Background: a jack's motor drives this gear, and a friction clutch passes its torque to the shaft that it sits on. The clutch must slip at the ends of travel.

- Motor pinion: 9 teeth, module 0.8, 20 degrees, profile shift +0.5, 11 mm long, at 30.8 mm centres. The ratio is 68 to 9.
- Shaft: 10 mm. The gear runs free on it when slipping.
- Two steel clutch plates, 40 mm across and 3 mm thick, grip the gear from below and above with 2,700 N.
- Over the upper plate come 5.1 mm of springs and a 5 mm nut. The ceiling is 18 mm above the lower plate's top face.
- 7.2 N m at slip, in grease.
- 30,000 a year, at low cost.

Height decides the shape. A plain 9 mm gear with plate, springs and nut on top would need 22.1 mm under an 18 mm ceiling. So the teeth are 9 mm wide but the web is only 4 mm thick, and the upper plate sits in a 42 mm recess. The stack is then 17.1 mm.

The web is also the friction disc. Two faces at a mean radius of 14 mm, with greased friction near 0.095, slip at 2 × 0.095 × 2,700 × 0.014 = 7.2 N m. The 10.1 mm bore turns freely on the shaft.

There are 68 teeth, shifted inward by 0.5 to suit the pinion, and the outside is 55.2 mm. The tooth force is only 7.2 / 0.0272 = 265 N.

Pressed and sintered steel suits the volume. The recess opens upward with 5 degrees of draft and a 0.6 mm corner radius, so the punch releases. Hardening gives the web its wear surface.

The model, in CadQuery:

```python
"""Intermediate gear. Its web is gripped between the clutch plates, and slips there at an end stop or under overload."""

from math import acos, cos, degrees, pi, radians, sin, tan
import cadquery as cq

MID_GEAR = (0.8, 68, -0.5, 1)
PRESSURE_ANGLE, BACKLASH = 20, 0.08
MID_W = 9
MID_WEB = 4
MID_BORE = 10.1
PLATE_D = 40


def gear_outline(module, teeth, shift, addendum):
    """Involute spur teeth with round roots; one tooth points along -y."""
    angle, pitch = radians(PRESSURE_ANGLE), module * teeth / 2
    base, tip, root = pitch * cos(angle), pitch + module * (addendum + shift), pitch - module * (1.25 - shift)
    foot = max(base, root + 0.3 * module)
    radii = [foot + (tip - foot) * k / 4 for k in range(5)]
    thick = (pi / 2 + 2 * shift * tan(angle) - BACKLASH / module) / teeth + tan(angle) - angle
    flank = [(r, degrees(thick - tan(acos(base / r)) + acos(base / r))) for r in radii]
    at = lambda r, a: (r * sin(radians(a)), -r * cos(radians(a)))
    outline = cq.Workplane("XY").moveTo(*at(foot, -flank[0][1]))
    for k in range(teeth):
        turn = 360 * k / teeth
        rise = [at(r, turn - half) for r, half in flank]
        fall = [at(r, turn + half) for r, half in reversed(flank)]
        outline = (
            outline.spline(rise[1:], includeCurrent=True)
            .threePointArc(at(tip, turn), fall[0])
            .spline(fall[1:], includeCurrent=True)
            .threePointArc(at(root, turn + 180 / teeth), at(foot, turn + 360 / teeth - flank[0][1]))
        )
    return outline.close()


pocket = (
    cq.Workplane("XY", origin=(0, 0, MID_WEB))
    .circle(PLATE_D / 2 + 1)
    .extrude(MID_W - MID_WEB, taper=-5)
    .faces("<Z")
    .edges()
    .fillet(0.6)
)
bore = cq.Workplane("XY").circle(MID_BORE / 2).extrude(MID_W)

gear = gear_outline(*MID_GEAR).extrude(MID_W).cut(pocket).cut(bore)

result = gear
```
